Wanted: the small gear at the foot of an upright shaft that drives a toy's wheel axle through a right angle.
- Datum: the axle's centre line, which the shaft's axis crosses; heights upward.
- Shaft: 2 mm diameter, knurled, from 3.0 to 7.2, then a 3 mm shoulder. The gear turns with it.
- Mate: a face gear of 15 teeth on the axle, module 0.7, 20 degrees. Its tooth roots lie in a plane 4.585 mm from the shaft's axis, and its teeth fill heights 5.2 to 6.4. The axle makes two turns for three of the shaft.
- The axle is 3 mm thick, with a 4.2 mm collar close to the shaft's axis. The housing begins at 7.4.
- Torque: 16 N mm rated, 57 N mm at stall, about 330 rpm.
- Nothing may stand proud of the end faces.
- 200,000 a year, greased, indoors.

Two turns for three with 15 teeth on the axle calls for 10 teeth here. So few would be badly undercut at 20 degrees, so the profile is shifted outward by 0.3 of the module. The addendum is cut to 0.85: the tips then reach 4.3 mm and stay 0.28 mm off the face gear's roots.

At stall a tooth sees 57/3.5 = 16 N, on the short length where the face gear meets it. Acetal, moulded, suits that and runs quietly.

The gear is 4.2 mm long, more than the mesh needs, because it uses the whole end of the shaft for its press fit. The bore is 1.92 mm with lead-ins, and about 1.9 mm of material remains between bore and tooth root. It stops on the shoulder, 0.2 mm under the housing.

A dimple 1.2 mm wide and 0.5 mm deep in one end face takes the moulding gate, so its stump stays below the surface.

The model, in CadQuery:

```python
"""Turret pinion. z = 0 is its upper end face, on the shaft's shoulder 7.2 above the axle's centre line, and z runs down the shaft."""

import math
import cadquery as cq

SHAFT_D = 2
PRESS = 0.08
PRESSED_D = SHAFT_D - PRESS
MODULE = 0.7
PRESSURE_ANGLE = math.radians(20)
BACKLASH = 0.12
PINION_TEETH = 10
SHIFT = 0.3  # of the pinions; the wheels have as much less
SHORT_ADDENDUM = 0.85  # of the pinions that drive crowns
DIMPLE_D = 1.2
DIMPLE_DEPTH = 0.5
PINION_GATE_R = 2.05
PRESSED_WIDTH = 4.2


def involute(angle):
    return math.tan(angle) - angle


def half_tooth(teeth, module, shift, radius):
    """Half a tooth's thickness at that radius, as an angle."""
    base = module * teeth / 2 * math.cos(PRESSURE_ANGLE)
    return (math.pi / 2 + 2 * shift * math.tan(PRESSURE_ANGLE) - BACKLASH / 2 / module) / teeth + involute(PRESSURE_ANGLE) - involute(math.acos(min(base / radius, 1)))


def at(r, a):
    return (r * math.cos(a), r * math.sin(a))


def spur(teeth, module, addendum):
    """An involute wheel's outline, with a tooth on +x."""
    pitch = module * teeth / 2
    root, tip = pitch + module * (SHIFT - 1.25), pitch + module * (SHIFT + addendum)
    start = max(root, pitch * math.cos(PRESSURE_ANGLE))
    middle = (start + tip) / 2
    foot, waist, land = [half_tooth(teeth, module, SHIFT, r) for r in (start, middle, tip)]
    outline = cq.Workplane("XY").moveTo(*at(root, -foot))
    for k in range(teeth):
        a = math.tau * k / teeth
        if k > 0:
            outline = outline.lineTo(*at(root, a - foot))
        if start > root:
            outline = outline.lineTo(*at(start, a - foot))
        outline = (
            outline.threePointArc(at(middle, a - waist), at(tip, a - land))
            .lineTo(*at(tip, a + land))
            .threePointArc(at(middle, a + waist), at(start, a + foot))
        )
        if start > root:
            outline = outline.lineTo(*at(root, a + foot))
    return outline.close()


def shaft_hole(diameter, start, end):
    """A bore with a lead-in at both mouths."""
    r = diameter / 2
    return (
        cq.Workplane("XZ")
        .polyline([(0, start), (r + 0.15, start), (r, start + 0.3), (r, end - 0.3), (r + 0.15, end), (0, end)])
        .close()
        .revolve(360, (0, 0, 0), (0, 1, 0))
    )


dimple = (
    cq.Workplane("XY", origin=(PINION_GATE_R, 0, PRESSED_WIDTH))
    .circle(DIMPLE_D / 2)
    .extrude(-DIMPLE_DEPTH)
)

result = (
    spur(PINION_TEETH, MODULE, SHORT_ADDENDUM)
    .extrude(PRESSED_WIDTH)
    .cut(shaft_hole(PRESSED_D, 0, PRESSED_WIDTH))
    .cut(dimple)
)
```
